Needed: 12,000 permanent pivot pins a year, two for each toggle clamp. Each one fastens two 4 mm steel cheeks, whose inner faces are 17.1 mm apart, to the ends of a hardened bush between them. Cheeks and bush have 7 mm holes. Other parts turn on the outside of the bush, so the pin itself stands still. They are two 4 mm plates, each 0.3 mm inside a cheek, and together press across the bush with 8.4 kN, which the two cheeks share equally. The joint must not work loose through millions of strokes.

A permanent joint that stands still can be a rivet, which has no thread to loosen and no nut to pay for. I cold head it from 23MnB4 wire, drawn to a yield strength of at least 400 MPa, and don't anneal it afterwards. The tail can still be upset cold in assembly. It is zinc plated.

Once set, the stem fills the 7 mm holes over a grip of 25.1 mm. Each of its two shear planes carries 4,210 / 38.5 = 109 MPa. The heads are shallow domes, 12 mm across and 2.4 mm high, and overlap the cheeks by 2.5 mm all round.

The weak spot is bending between the cheeks, which the bush helps to carry. At the cheeks' inner faces, where the bush ends, the stem bends alone: 4,210 x 2 / 33.7 = 250 MPa, or 313 MPa together with the shear. Soft 23MnB4 yields at about 280 MPa, so an annealed stem would begin yielding at about nine tenths of the full load.

A pin that must not work loose can't be left a tenth short. With the drawn wire, the stem yields only at 400 / 313 = 1.28 times the full load. The first joints should still be proof loaded.

CAD program (CadQuery, mm):

```python
"""Long rivet."""

import math

import cadquery as cq

SHEET = 4
RIVET_D = 7  # of wire drawn to a yield strength of at least 400 MPa, and not annealed after heading
BAR_PLAY, LEVER_PLAY = 0.4, 0.6  # along the bushes: more than the folded bar (0.3) and the folded link (0.45) scatter in width
TAIL_IN = 0.05  # middle plane to the inner faces of the bar's tails
FORK_IN = TAIL_IN + SHEET + BAR_PLAY / 2  # the same for the base plates, and for the link as folded
LEVER_IN = FORK_IN + SHEET + LEVER_PLAY / 2  # the same for the lever's eyes
RIVET_HEAD, RIVET_HEAD_HEIGHT, RIVET_RIM = 12, 2.4, 0.5


def rivet_head(face):
    crown, rim = face + RIVET_HEAD_HEIGHT, face + RIVET_RIM
    rise = crown - rim
    radius = ((RIVET_HEAD / 2) ** 2 + rise**2) / (2 * rise)
    half = math.asin(RIVET_HEAD / 2 / radius) / 2
    return (
        cq.Workplane("XZ")
        .moveTo(0, face)
        .lineTo(RIVET_HEAD / 2, face)
        .lineTo(RIVET_HEAD / 2, rim)
        .threePointArc((radius * math.sin(half), crown - radius * (1 - math.cos(half))), (0, crown))
        .close()
        .revolve(360, (0, 0), (0, 1))
    )


inside = LEVER_IN

outside = inside + SHEET
head = rivet_head(outside)
rivet = (
    cq.Workplane("XY")
    .circle(RIVET_D / 2)
    .extrude(outside, both=True)
    .union(head)
    .union(head.mirror("XY"))
)

result = rivet
```
